A washable mesh panel slides out of a mist collector like a drawer. Its frame needs a front and a back member, both to one design.

The panel measures 692 mm front to back, 640 mm across and 25 mm high outside. Its two side members run the full 692 mm, have 20 mm lips at top and bottom, and are cut at 45° at both ends. The frame holds a 19 mm pad of knitted wire between two 1 mm grids, all 687.7 x 635.7 mm.

At the back the panel rests on a ledge that reaches 18.5 mm under it. At the front a fitter grips the middle of the member and may pull with 150 N if the panel sticks.

Oil and coolant drip through it at 5 to 40 °C, and it is washed often. Yearly need: 800, two for each collector.

This member has to close the frame, hold the mesh stack and take a 150 N pull at its middle. I saw it from aluminium 6063-T6 channel, which needs no paint that washing could wear off.

The channel is 25 mm high, with a 2 mm web and 2 mm lips. That leaves 21 mm inside, exactly the pad and its two grids. Both ends are mitred at 45°, so the lips meet those of the side members without a gap, and the corners can be welded. The back edge is 640 mm long.

The lips are 20 mm deep. The rear ledge reaches 18.5 mm under the panel, so it lies wholly beneath the lip and blocks no open mesh.

As a beam held at its ends, the member sees 150 x 640 / 4 = 24,000 N mm. Over a section modulus of 375 mm³ that is 64 MPa, which this alloy carries easily.

CAD program (OpenSCAD, mm):

```openscad
// Mesh end.

$fn = 96;

MESH_W = 640;
MESH_H = 25;
MESH_LIP = 20;
MESH_FRAME_T = 2;
length = MESH_W;

module channel() {
    difference() {
        // Ends mitred at 45 degrees
        linear_extrude(height = MESH_H)
            polygon([
                [0, -length / 2],
                [MESH_LIP, -length / 2 + MESH_LIP],
                [MESH_LIP, length / 2 - MESH_LIP],
                [0, length / 2]
            ]);
        translate([MESH_FRAME_T, -length / 2, MESH_FRAME_T])
            cube([MESH_LIP, length, MESH_H - 2 * MESH_FRAME_T]);
    }
}

channel();
```
